A brake magnet's coil is wound on this carrier and then potted with it into a ring-shaped iron pocket, 37 mm inside, 53 mm outside and 13 mm deep from the pole face. The coil has 900 turns of 0.236 mm enamelled wire, about 0.28 mm over the enamel, and gives off 11 W at 24 V. The carrier must insulate it from the iron, stay below the pole face, where an armature strikes, and let both wire ends leave outward, through a slot 7 mm wide in the pocket's outer wall. The surroundings reach 120 °C. We need 30,000 a year.

Space decides this part. Laid in nested layers, the wire needs 900 x 0.28² x 0.87 = 61 mm², so the walls must be thin. Glass-filled PA6 can be moulded at 1 mm and stays stiff under the winding's pull when warm.

The bobbin is 37.3 mm inside and 52.7 mm outside, 0.15 mm free in the pocket on each side for the potting. Its length of 12.7 mm leaves 0.3 mm below the pole face. With flanges of 1 mm and a barrel of 1 to 1.15 mm, the winding space is about 6.55 x 10.55 mm, or 69 mm². A loose, random winding would not fit.

Two slides form that space, so the flanges' inner faces are slightly drafted. At the barrel they have a radius of 0.6 mm, and the bore's ends are rounded by 1.7 mm. The wall therefore runs round the corner at an even thickness. The rim is open, so the wire ends leave outward without a notch.

The part in FreeCAD (millimetres):

```python
"""Brake bobbin. z = 0 is its end toward the pole face, 0.3 mm below it; the other end stands on the pocket's floor."""

import math

import FreeCAD as App
import Part
from FreeCAD import Vector

POCKET_ID = 37
POCKET_OD = 53
BOBBIN_L, BOBBIN_T, BOBBIN_PLAY = 12.7, 1, 0.3
BOBBIN_ROOT_R, BOBBIN_BORE_R = 0.6, 1.7  # where the flanges meet the barrel, inside and outside


def half_section(points):
    """A section (radius, z) to revolve about Z; a third number rounds that corner."""
    vertices = [Vector(p[0], 0, p[1]) for p in points]
    corners = []
    for i, (x, z, *radius) in enumerate(points):
        p = vertices[i]
        if not radius:
            corners.append([p])
            continue
        r = radius[0]
        u = (vertices[i - 1] - p).normalize()
        v = (vertices[(i + 1) % len(vertices)] - p).normalize()
        half = u.getAngle(v) / 2
        length = r / math.tan(half)
        middle = (u + v).normalize() * (r / math.sin(half) - r)
        corners.append([p + u * length, p + middle, p + v * length])

    edges = []
    for i, corner in enumerate(corners):
        edges.append(Part.LineSegment(corners[i - 1][-1], corner[0]).toShape())
        if len(corner) == 3:
            edges.append(Part.Arc(*corner).toShape())
    return Part.Face(Part.Wire(edges))


BOBBIN_IN, BOBBIN_OUT = (POCKET_ID + BOBBIN_PLAY) / 2, (POCKET_OD - BOBBIN_PLAY) / 2

root, draft = BOBBIN_IN + BOBBIN_T + 0.15, 0.15
bobbin = half_section([
    (BOBBIN_IN + draft, 0, BOBBIN_BORE_R), (BOBBIN_OUT, 0), (BOBBIN_OUT, BOBBIN_T), (root, BOBBIN_T + draft, BOBBIN_ROOT_R),
    (root, BOBBIN_L - BOBBIN_T - draft, BOBBIN_ROOT_R), (BOBBIN_OUT, BOBBIN_L - BOBBIN_T), (BOBBIN_OUT, BOBBIN_L),
    (BOBBIN_IN, BOBBIN_L, BOBBIN_BORE_R)]).revolve(Vector(0, 0, 0), Vector(0, 0, 1), 360)

result = bobbin
Part.show(result)
```
